One half of the gearbox in a walking toy; 100,000 a year. Datum: crank axis at y = z = 0, x = 0 in the toy's middle, z up. This half lies toward -x.

- The lid meets it at x = 3.5; its holes for 2.6 mm screws are at (y, z) = (-4.5, -15.5), (11, -17), (0, 54).
- Crank hub: 10.5 mm, reaching in to x = -10.8, loaded with up to 57 N.
- Gear pins: three, 2 x 24 mm, centred on x = 0, at z = 12, 22, 32. Their gears start at x = -4.1, 0.2, 3.7.
- Motor: 20.1 mm can, 15.1 over its flats, axis at z = 42, from x = 2 to -23; terminals behind.
- Hip rods: two, 3 mm, at z = -25, y = 0 and 13. The legs' hubs start at x = -23.6.
- Pelvis pads bear at y = -12 and 19 beside the rods.
- Hold two pairs of 1 mm wires.

This half locates one end of every shaft and rod, and the motor's tail; all of them lie along x. So the case is a tray injection moulded in ABS whose bores and bosses all point along the mould's opening.

The floor is 1.6 mm thick and carries the crank in a 10.65 mm bore: 57/(1.6 x 10.5) = 3.4 MPa. Three bosses hold the gear pins in bores that narrow to 1.98 mm, and end 0.1 mm short of the gears, as thrust faces.

The motor lies with its flats up and down. Its round side would reach down to z = 31.95 and hit the pin at 32; the flat clears that pin's boss by about 0.3 mm. The can's tail sits in a cup with a window for the terminals.

Two long bosses grip the hip rods and end at x = -23.4, so they also stop the leg on its inner side, with 0.2 mm of play. Slotted grips pinch the wires. Three cored bosses take the lid's screws.

The pelvis pads stand at about x = -10.6, where the outer walls' draft brings the walls in by (3.5 + 10.6) x tan 1° = 0.25 mm, to y = -11.75 and 18.75. Plain walls would miss the pads by that much, and the rods alone would hold the case. So each wall has a land 6 mm high beside the rods. It runs from the joint, so that it leaves the mould, with half the walls' draft: it starts 0.12 mm proud and loses (3.5 + 10.6) x tan 0.5° = 0.12 mm on the way, which puts it at y = -12 and 19 under the pads.

CAD program (FreeCAD, mm):

```python
"""Gearbox case. Heights here are the whole toy's: the crank's axis is at z = 188, not 0."""

import math
import FreeCAD as App
import Part
from FreeCAD import Vector

WALL = 1.6
DRAFT = 1  # degrees, on ribs and pads
PLAY = 0.2  # running fits
TIGHT = 0.04  # press fits in plastics, on ground core pins that hold 0.01; the pieces are also trapped endwise
WIRE_D, WIRE_PINCH = 1, 0.1  # 28 AWG, stranded
SCREW_D, SCREW_PILOT = 2.6, 2.0
X, Y, Z = Vector(1, 0, 0), Vector(0, 1, 0), Vector(0, 0, 1)
HIP_Z = 163
LINK_Y = 13
ROD_D = 3
LEG_X, HUB_HALF = 31, 7.4
DC_MOTOR_D = 20.1  # can diameter
DC_MOTOR_FLATS = 15.1  # thickness over the can's flats
DC_MOTOR_BODY = 25  # length of the can and its end cap
MODULE = 0.5
FACE = 3
GEAR_GAP = 0.5
STAGES = [(12, 36), (10, 30), (10, 30), (8, 32)]  # pinion and wheel, from the crank up to the motor
CRANK_Z = 188
SHAFT_Z = [CRANK_Z]
for a, b in STAGES:
    SHAFT_Z.append(SHAFT_Z[-1] + (a + b) * MODULE / 2)
STAGE_X = [-4.1, *(0.2 + k * (FACE + GEAR_GAP) for k in range(3))]  # the output gear has room to ride up on the clutch
CRANK_HUB_D = 10.5
CASE_HALF, CASE_SEAM = 13, 3.5
CASE = [(-12, 158.5, 3), (19, 158.5, 3), (19, 176, 2), (12, 180), (12, 249, 6), (-12, 249, 6)]
CASE_SCREWS = [(CASE_SEAM, y, z) for y, z in ((-4.5, 172.5), (11, 171), (0, 242))]
GEAR_PIN_D = 2
GEAR_PIN_L = 24
MOTOR_X = 2
CASE_GRIPS = {"motor": (-16, 0, 245), "speaker": (CASE_SEAM - WIRE_D - 0.8, 13.8, 205)}  # of the wires


def contour(outline, x):
    """A closed wire at x through corners (y, z) or (y, z, radius)."""
    corners, turns = [Vector(x, p[0], p[1]) for p in outline], []
    for k, p in enumerate(corners):
        r = outline[k][2] if len(outline[k]) > 2 else 0
        if not r:
            turns.append((p,))
            continue
        a = (corners[k - 1] - p).normalize()
        b = (corners[(k + 1) % len(corners)] - p).normalize()
        half = a.getAngle(b) / 2
        reach = r / math.tan(half)
        middle = (a + b).normalize() * (r / math.sin(half) - r)
        turns.append((p + a * reach, p + middle, p + b * reach))
    edges = []
    for turn, following in zip(turns, turns[1:] + turns[:1]):
        if len(turn) > 1:
            edges.append(Part.Arc(*turn).toShape())
        edges.append(Part.LineSegment(turn[-1], following[0]).toShape())
    return Part.Wire(edges)


def shrunk(outline, by):
    """The counterclockwise outline moved inward."""
    corners = [Vector(p[0], p[1], 0) for p in outline]
    normals = [Z.cross(b - a).normalize() for a, b in zip(corners, corners[1:] + corners[:1])]
    moved = []
    for k, p in enumerate(corners):
        m, n = normals[k - 1], normals[k]
        q = p + (m + n) * (by / (1 + m.dot(n)))
        radius = outline[k][2] if len(outline[k]) > 2 else 0
        moved.append((q.x, q.y, max(radius - by, 0.2) if radius else 0))
    return moved


def oblong(u0, u1, v0, v1, radius=0):
    return [(u0, v0, radius), (u1, v0, radius), (u1, v1, radius), (u0, v1, radius)]


def pad(outline, start, end, draft):
    """The outline drawn out from x = start to x = end, narrowing by the draft."""
    narrowed = shrunk(outline, abs(end - start) * math.tan(math.radians(draft)))
    return Part.makeLoft([contour(outline, start), contour(narrowed, end)], True, True)


def rod(at, way, length, d, end_d=None):
    if end_d is None:
        return Part.makeCylinder(d / 2, length, Vector(*at), way)
    return Part.makeCone(d / 2, end_d / 2, length, Vector(*at), way)


def post(at, way, length, d):
    """A rod that widens by half a degree a side."""
    return rod(at, way, length, d, d + length / 55)


def bore(at, way, length, d):
    """A cored hole that narrows to d by half a degree a side."""
    return rod(at, way, length, d + length / 52, d)


def pilot_hole(at, way, depth):
    return rod(Vector(*at) - way, way, depth + 1, SCREW_PILOT + 0.1, SCREW_PILOT + 0.1 - (depth + 1) / 52)


def wire_slot(at, along, mouth):
    """The slot that pinches a pair of wires at the place."""
    half = (WIRE_D - WIRE_PINCH) / 2
    profile = [(half, -WIRE_D - 0.1), (half, WIRE_D), (half + 0.5, WIRE_D + 0.9)]
    profile += [(-u, v) for u, v in reversed(profile)]
    across = along.cross(mouth)
    points = [Vector(*at) + across * u + mouth * v - along * 1.2 for u, v in profile]
    return Part.Face(Part.makePolygon(points + points[:1])).extrude(along * 2.4)


def motor_outline(x, grow=0.0):
    r, flat = DC_MOTOR_D / 2 + grow, DC_MOTOR_FLATS / 2 + grow
    reach = math.sqrt(r * r - flat * flat)
    z = SHAFT_Z[-1]
    corners = [Vector(x, s * reach, z + t * flat) for s, t in ((1, -1), (1, 1), (-1, 1), (-1, -1))]
    return Part.Wire([
        Part.Arc(corners[0], Vector(x, r, z), corners[1]).toShape(),
        Part.LineSegment(corners[1], corners[2]).toShape(),
        Part.Arc(corners[2], Vector(x, -r, z), corners[3]).toShape(),
        Part.LineSegment(corners[3], corners[0]).toShape(),
    ])


def motor_cup(grow, start, end):
    return Part.makeLoft([motor_outline(start, grow + (start - end) / 100), motor_outline(end, grow)], True, True)


def gearbox_skin():
    skin = pad(CASE, CASE_SEAM, -CASE_HALF, DRAFT)
    parts = [rod((1 - CASE_HALF, y, HIP_Z), -X, LEG_X - HUB_HALF - PLAY - CASE_HALF + 1, 7, 6.6) for y in (0, LINK_Y)]
    parts.append(motor_cup(1.3, 1 - CASE_HALF, MOTOR_X - DC_MOTOR_BODY - 1.3))
    parts.append(pad(oblong(-12.12, 19.12, HIP_Z - 3, HIP_Z + 3), CASE_SEAM, 1 - CASE_HALF, DRAFT / 2))  # lands for the pelvis pads, at y = -12 and 19 where those bear; the tray is hollowed later
    x, y, z = CASE_GRIPS["motor"]
    fork = pad(oblong(y - 0.9, y + 0.9, z - 2, z + 2), x + 4, x - WIRE_D - 0.8, DRAFT)
    parts.append(fork.cut(wire_slot(CASE_GRIPS["motor"], Y, -X)))
    _, y, z = CASE_GRIPS["speaker"]
    parts.append(pad(oblong(11, y + 2, z - 0.9, z + 0.9), CASE_SEAM, CASE_SEAM - 5, DRAFT))
    for part in parts:
        skin = skin.fuse(part)
    return skin.removeSplitter()


floor = CASE_HALF - WALL
thrust = [STAGE_X[k] - 0.1 for k in range(3)]
pins = list(zip(thrust, SHAFT_Z[1:]))

half = gearbox_skin()
half = half.cut(pad(shrunk(CASE, 1.4), CASE_SEAM + 1, -floor, DRAFT))
for x, z in pins:  # bosses for the gear pins
    half = half.fuse(rod((x, 0, z), -X, x + floor + 0.2, 4.05, 4.35))
half = half.removeSplitter()

cuts = [bore((x, 0, z), -X, x + GEAR_PIN_L / 2 + 0.05, GEAR_PIN_D - 0.02) for x, z in pins]
cuts.append(rod((0, 0, CRANK_Z), -X, 20, CRANK_HUB_D + 0.15))
cuts += [bore((1 - floor, y, HIP_Z), -X, 13.2, ROD_D - TIGHT) for y in (0, LINK_Y)]
cuts.append(motor_cup(0.03, 1 - floor, MOTOR_X - DC_MOTOR_BODY))
window = contour(oblong(-8, 8, SHAFT_Z[-1] - 3.4, SHAFT_Z[-1] + 3.4, 1), -30)
cuts.append(Part.Face(window).extrude(X * 10))  # window for the terminals
cuts.append(wire_slot(CASE_GRIPS["speaker"], Z, X))
for tool in cuts:
    half = half.cut(tool)

# Bosses from the joint into the outer wall, cored for tapping screws
depth = CASE_SEAM + CASE_HALF - WALL / 2
for at in CASE_SCREWS:
    half = half.fuse(post(at, -X, depth, 2.1 * SCREW_D))
for at in CASE_SCREWS:
    half = half.cut(pilot_hole(at, -X, min(depth - 0.3, 10 * SCREW_PILOT)))

result = half.removeSplitter()
Part.show(result)
```
